Design the member that ties together the two side rails of a roller conveyor frame. Five are spread along each frame, 3,000 a year.

- The rails' flat inner faces stand 406.4 mm apart, and the brace sets that distance.
- It sits below the rollers. Measured from the rails' underside, the tubes' lowest point is 26.8 mm up, and nothing may hang below the underside. The rail faces are flat from 5 mm up.
- The load on the rails tries to tip them, with up to 23 N m at each end of a brace, about an axis along the lane.
- The frame is washed daily with warm water and mild detergent, which must run off. No paint or plating.
- The shop welds stainless and saws stock sections to length.

Stock 304 angle, 20 × 20 × 3 mm, sawn square to 406.4 mm, does this job with one cut at each end. The saw stop sets the length, and so the distance between the rails.

Turned with its ridge up, the angle has two faces at 45 degrees that shed water, and its underside is open. It is then 16.3 mm high, which fits between the rails' underside and the tubes. A flat-topped section would hold a film of water.

Bent in that position, the angle has a section modulus of about 196 mm³. The 23 N m from a tipping rail gives 117 MPa, below the 205 MPa or so at which 304 yields. The square ends meet the flat rail faces over the whole section, so they can be welded with plain fillets.

The part in OpenSCAD (millimetres):

```openscad
// Cross brace, drawn with its heel along the X axis and its legs along +Y and +Z.
// In the frame it is turned ridge up, with the ridge 22 mm above the rails' underside.

$fn = 96;

between = 406.4;  // clear width between the webs
brace_leg = 20;
brace_wall = 3;

module brace_profile() {
    difference() {
        square(brace_leg);
        translate([brace_wall, brace_wall])
            square(brace_leg);
    }
}

module brace() {
    rotate([90, 0, 90])
        linear_extrude(height = between, center = true)
            brace_profile();
}

brace();
```
